This cap closes the outside of a pool robot's front wheel and stops the rubber track from walking off. It turns with the wheel at 39 rpm. Two per robot make 80,000 a year.

All distances are outward from the robot's middle plane, in mm.

- Wheel: rim ends at 140, with a bore of about 82.7 and an outside of 90.2 there. Inside the bore six lugs, each 10 wide, have undersides at 132 and leave 81.2 between them.
- Track: its teeth lie in grooves that are open at the rim's end. The grooves reach in to 42.3 radius there, and the teeth end at 138. Beyond 139.5 the track's inside is at 46.4 radius.
- Hub: 18 across, ends at 133.8. A 20 mm washer and screw head on it reach 140 and must come out with the cap in place.

It is pushed on once in assembly and may be pried off for a new track. Chlorinated water, sand and knocks against pool walls.

A push-on cap needs a spring and a hook, and polypropylene gives both in one moulding that stands repeated flexing and chlorine.

The skirt is about 1.5 mm thick and reaches in to 128. Eight slits, each 4 mm wide, split it into fingers. A bead 82.3 mm across passes the lugs with about 0.6 mm of spring on each side and settles behind them. The skirt fits at any angle, so the assembler need not line it up.

The bead's back slopes at 45 degrees, from 131.9 at the skirt to 131.2 at the bead's crest, so that prying springs the fingers inward and the cap comes off whole. A square back would hook 0.6 mm under the lugs' flat undersides, and the bead or its fingers would tear.

The cap's edge, 45.2 mm in radius, shuts the outer ends of the wheel's grooves at 140. The track's teeth end at 138, so the track can drift outward by only 2 mm. The edge stays 1.2 mm inside the rubber band.

The middle is dished to a hole that tapers from 23 to about 22 mm, enough for the washer and screw. The wheel can then come off its axle with the cap in place.

The model, in build123d:

```python
"""Front cap."""

import math
from build123d import *

RIB = 2
DRAFT = 1
WHEELBASE = 258
TRACK_TEETH, FRONT_TEETH, REAR_TEETH = 76, 27, 30
BAND = 2.4
PITCH = 2 * WHEELBASE / (TRACK_TEETH - (FRONT_TEETH + REAR_TEETH) / 2)
FRONT_R, REAR_R = (teeth * PITCH / math.tau for teeth in (FRONT_TEETH, REAR_TEETH))
RIM_OUT = 140
RIM_WALL = 4.4
WEB_X = 116.2
HUB_END = 133.8
CAP_FACE, CAP_HOLE, CAP_DISH, CAP_GAP = 144.5, 23, 46, 0.3  # the edge of each cap guides the track, just inside its band
CAP_SKIRT, CAP_FINGERS, BEAD, BEAD_AT = 128, 8, 0.7, 132
CUT = Mode.SUBTRACT


def lean(height, draft=DRAFT):
    return abs(height) * math.tan(math.radians(draft))


def oblong(half, front, back, x=0):
    return [(x + half, front), (x + half, back), (x - half, back), (x - half, front)]


def grown(points, by):
    """An anticlockwise outline with each side moved outward."""
    out, spots = [], [complex(*p) for p in points]
    for a, b, c in zip([spots[-1], *spots], spots, [*spots[1:], spots[0]]):
        u, v = (b - a) / abs(b - a), (c - b) / abs(c - b)
        way = (u + v) / (1 + (u * v.conjugate()).real)
        out.append((b.real + by * way.imag, b.imag - by * way.real))
    return out


def outline(points, radius=0, grow=0, least=0.4):
    """A face within the points, grown all round, with round corners that keep the least radius."""
    with BuildSketch() as sketch:
        Polygon(*grown(points, grow), align=None)
        if radius:
            for k, (a, b, c) in enumerate(zip([points[-1], *points], points, [*points[1:], points[0]])):
                convex = (Vector(b) - Vector(a)).cross(Vector(c) - Vector(b)).Z > 0
                fillet(sketch.vertices().sort_by_distance((*grown(points, grow)[k], 0))[0], max(radius + (grow if convex else -grow), least))
    return sketch.face()


def prism(points, z0, z1, radius=0, grow=0, draft=DRAFT, least=0.4):
    """The outline at z0, narrowing toward z1 by the draft."""
    ends = [Pos(0, 0, z) * outline(points, radius, grow - lean(z - z0, draft), least) for z in (z0, z1)]
    return Solid.make_loft([end.outer_wire() for end in ends], ruled=True)


def rim_bore(radius, z):
    """Inner radius of a wheel's rim, on the side of its cap."""
    return radius - BAND / 2 - RIM_WALL + lean(z - WEB_X, 0.7)


def cap_skirt(radius):
    """The outside of a cap's skirt from its root to its tip, with the bead that snaps into the wheel.
    The bead's back slopes at 45 degrees, so that the cap can be pried off."""
    neck, bead = rim_bore(radius, BEAD_AT) - BEAD - 0.1, rim_bore(radius, BEAD_AT - 2) - 0.1
    return [(neck + 0.1, RIM_OUT), (neck, BEAD_AT - 0.1), (bead, BEAD_AT - 0.1 - (bead - neck)), (bead, BEAD_AT - 1), (neck - 0.2, CAP_SKIRT)]


radius = FRONT_R

edge, hole, back, skirt = radius - BAND / 2 - 0.9, CAP_HOLE / 2, CAP_FACE - RIB, cap_skirt(radius)[1][0]
with BuildPart() as cap:
    with BuildSketch(Plane.XZ) as section:
        with BuildLine():
            Polyline((hole - 0.4, HUB_END - 1), (hole, CAP_FACE - 2.5), (CAP_DISH / 2, CAP_FACE))
            ThreePointArc((CAP_DISH / 2, CAP_FACE), ((CAP_DISH / 2 + edge) / 2, CAP_FACE - 0.2), (edge - 4, CAP_FACE - 1))
            Polyline((edge - 4, CAP_FACE - 1), (edge - 3, CAP_FACE - 0.5), (edge - 0.3, CAP_FACE - 0.5), (radius - BAND / 2 - CAP_GAP, RIM_OUT), *cap_skirt(radius),
                     (skirt - 1.4, CAP_SKIRT), (skirt - 1.7, back - 1), (CAP_DISH / 2, back),
                     (hole + 1.5, back - 2.2), (hole + 1.2, HUB_END - 1), (hole - 0.4, HUB_END - 1))
        make_face()
        fillet([section.vertices().sort_by_distance((r, z, 0))[0] for r, z in ((hole, CAP_FACE - 2.5), (edge - 0.3, CAP_FACE - 0.5))], 1.5)
    revolve(axis=Axis.Z)
    with PolarLocations(0, CAP_FINGERS):  # slits that let the skirt spring
        add(prism(oblong(4, -2, 2, skirt), CAP_SKIRT, RIM_OUT), mode=CUT)

result = cap.part
```
